When a robot's arm folds, its upper arm closes onto the front of the forearm, and a soft part there must give it room and spare paint and fingers. Take the elbow axis as datum, with the forearm pointing down. At the full 135° fold the upper arm's lower edge comes to 17 mm ahead of the axis, 57 mm below it. The forearm's shells leave a window there, up to 94 mm wide, that ends 104 mm down; their surface is 34 mm ahead of the axis at the top and 27 mm at the bottom. Behind the window stands a metal sleeve of 60 mm diameter, centred 18 mm behind the axis, from 55 to 111 mm down. The elbow's drum, 41 mm in radius, turns above; its drive gives up to 80 N m. The yearly number is 400.

The shells' surface lies about 30 mm ahead of the axis where the upper arm wants to come to 17 mm, so a flush cover would be struck. I press the guard in chloroprene rubber and sink a dish into it, part of a sphere of 80 mm radius. Its deepest point is 15 mm ahead of the axis, which leaves 1 to 2 mm to the folded arm.

It can't go deeper: with a 2.5 mm wall its back lies 0.5 mm in front of the metal sleeve. The sleeve then backs the rubber if something is caught in the fold. A finger is not spared by that: it has 1 to 2 mm of room and 2.5 mm of rubber on metal, while the drive's 80 N m press with about 1350 N at the upper arm's edge, 59 mm from the axis. ISO/TS 15066 allows 140 N on a finger, so I ask the designer of the arm's control for a safety function that stops the fold and opens it again at 8 N m over what the arm's weight and load call for. That is already about 135 N at the edge, and leaves next to nothing for stopping from the drive's 150° a second, about 155 mm/s there. So I also ask that the last 30° of the fold, where the gap closes from about 27 mm, go at 20° a second at most, about 21 mm/s at the edge. Neither alters the guard's shape. Until the control has both, and the force and the pressure of the narrow edge have been measured in the fold and found low enough, the arm must not work near people. Six shallow grooves, 0.7 mm deep, cross the dish.

Round the dish the guard follows the shells' surface, with 0.5 mm of gap to the window. The top is cut to a 43 mm radius, 2 mm clear of the drum. Low down, a pad 16 mm wide reaches back and is hollowed to the sleeve's curve. That is where the guard is bonded.

The model, in CadQuery:

```python
"""Elbow guard."""

import math
import cadquery as cq

ELBOW_AHEAD = 18
FORE_SEAM = 135
WRIST_D = 60
WALL = 2.5
ELBOW_SKIN = [(-42, 57, -42, 42, 3.4), (5, 57, -42, 44, 3.4), (35, 56, -34, 52, 3.2), (65, 54, -28, 60, 2.9), (100, 50, -27, 63, 2.5), (FORE_SEAM - 0.5, 47, -28, 64, 2.1)]
ELBOW_R = 41
ELBOW_HALF = 34
GUARD_END = 104
GUARD_DISH = (-15, -53, 80)  # y, z, radius


def section(level, half, front, back, n, slope):
    """The outline at a level below the elbow. n: 2 an ellipse, 6 nearly square. Both halves lean in from the middle by slope, the draft."""
    y, deep, edges = (front + back) / 2, (back - front) / 2, []
    for high in (half, -half):
        lean = min(slope * half, 0.6 * deep)
        turns = [k * math.pi / 400 for k in range(401)]
        rise = [abs(math.sin(t)) ** (2 / n) if 0 < k < 400 else 0 for k, t in enumerate(turns)]
        fine = [(high * r, y + (deep - lean * r) * math.copysign(abs(math.cos(t)) ** (2 / n), math.cos(t))) for t, r in zip(turns, rise)]
        run = [0]
        for a, b in zip(fine, fine[1:]):
            run.append(run[-1] + math.dist(a, b))
        points, i = [fine[0]], 0
        for k in range(1, 12):
            s = run[-1] * k / 12
            while run[i + 1] <= s:
                i += 1
            f = (s - run[i]) / (run[i + 1] - run[i])
            points.append(tuple(a + (b - a) * f for a, b in zip(fine[i], fine[i + 1])))
        points.append(fine[-1])
        ways = [cq.Vector(sign * high, -lean, 0).normalized() * (run[-1] / 12) for sign in (1, -1)]
        edges.append(cq.Edge.makeSpline([cq.Vector(*p, -level) for p in points], tangents=ways, parameters=list(range(13)), scale=False))
    return cq.Wire.assembleEdges(edges)


def rounded(row, depth):
    """Rows that close the upper end over depth, as a barrel."""
    level, half, front, back, n = row
    y, rows = (front + back) / 2, []
    for f in (0.12, 0.2, 0.3, 0.4, 0.5, 0.6, 0.7, 0.8, 0.87, 0.93, 0.97, 0.99, 1):
        wide = (1 - (1 - f * f) ** (n / 2)) ** (1 / n)
        rows.append((level + depth * (1 - math.sqrt(1 - f * f)), half * wide, y + (front - y) * f, y + (back - y) * f, n))
    return rows


def even(rows):
    """Rows at even steps, on curves that pass through the given ones and never overshoot them."""
    steps = [math.hypot(b[0] - a[0], max(abs(v - u) for u, v in zip(a[1:4], b[1:4]))) for a, b in zip(rows, rows[1:])]
    rates = [[(v - u) / h for u, v in zip(a, b)] for a, b, h in zip(rows, rows[1:], steps)]
    slopes = [rates[0], *([2 * p * q / (p + q) if p * q > 0 else 0 for p, q in zip(a, b)] for a, b in zip(rates, rates[1:])), rates[-1]]
    out, count = [], min(max(round(sum(steps) / 12), 10), 40)
    for i in range(count):
        s, k = i * sum(steps) / (count - 1), 0
        while k < len(steps) - 1 and s > steps[k]:
            s, k = s - steps[k], k + 1
        t, h = s / steps[k], steps[k]
        out.append([(1 + 2 * t) * (1 - t) ** 2 * a + t * (1 - t) ** 2 * h * p + t * t * (3 - 2 * t) * b + t * t * (t - 1) * h * q for a, b, p, q in zip(rows[k], rows[k + 1], slopes[k], slopes[k + 1])])
    return out


def neighbours(rows):
    return [(rows[max(k - 1, 0)], rows[min(k + 1, len(rows) - 1)]) for k in range(len(rows))]


def skin(wall, draft=1.5):
    """A smooth solid down through the rows of the elbow's skin; with wall, the room inside it."""
    rows = ELBOW_SKIN
    if wall:
        rows = [
            (r[0], *(r[i] + wall * math.hypot(1, (b[i] - a[i]) / (b[0] - a[0])) * (1 if i == 2 else -1) for i in (1, 2, 3)), r[4])
            for r, (a, b) in zip(rows, neighbours(rows))
        ]
        rows[-1] = (rows[-1][0] + 1, *rows[-1][1:])
    first = (rows[0][0] + wall, *rows[0][1:])
    rows = even(rounded(first, 42 - wall) + rows[1:])
    steep = [min(math.hypot(1, max(abs(b[2] - a[2]), abs(b[3] - a[3])) / (b[0] - a[0])), 4) for a, b in neighbours(rows)]
    wires = [section(*r, math.tan(math.radians(draft)) * s) for r, s in zip(rows, steep)]
    return cq.Workplane(obj=cq.Solid.makeLoft(wires))


def dish(wall):
    """Dished, to take the upper arm when the elbow is folded."""
    y, z, r = GUARD_DISH
    return cq.Workplane("XY", origin=(0, y - r, z)).sphere(r + wall)


# the guard's rim, seen from the front
half = ELBOW_HALF + 0.5
corners = [(half, -16), (half + 13, -35), (half - 2, 2.5 - GUARD_END), (0, 0.5 - GUARD_END)]
corners += [(-x, z) for x, z in reversed(corners) if x]
rim = (
    cq.Workplane("XZ", origin=(0, 14, 0))
    .polyline(corners)
    .close()
    .extrude(94)
    .edges("|Y")
    .filter(lambda e: -102 < e.Center().z < -34)
    .fillet(14)
    .cut(cq.Workplane("YZ", origin=(-60, 0, 0)).circle(ELBOW_R + 2).extrude(120))
    .cut(cq.Workplane("XY", origin=(0, 0, -33)).box(200, 200, 100, centered=(True, True, False)))
)

ribs = (
    cq.Workplane("XZ")
    .pushPoints([(0, GUARD_DISH[1] - 5 * k) for k in range(6)])
    .slot2D(44, 1.5)
    .extrude(60)
    .intersect(dish(0.7))
)

# the pad widens toward the front by 1 degree of draft
spread = 2 * 40 * math.tan(math.radians(1))
pad = (
    cq.Workplane("XZ", origin=(0, 0, -93))
    .rect(16, 10)
    .workplane(offset=40)
    .rect(16 + spread, 10 + spread)
    .loft()
    .cut(cq.Workplane("XY", origin=(0, ELBOW_AHEAD, -120)).circle(WRIST_D / 2).extrude(60))
)

room = skin(WALL).cut(dish(WALL).intersect(rim)).cut(pad)

result = (
    skin(0)
    .intersect(rim)
    .cut(room, clean=False)
    .cut(dish(0), clean=False)
    .cut(ribs, clean=False)
)
```
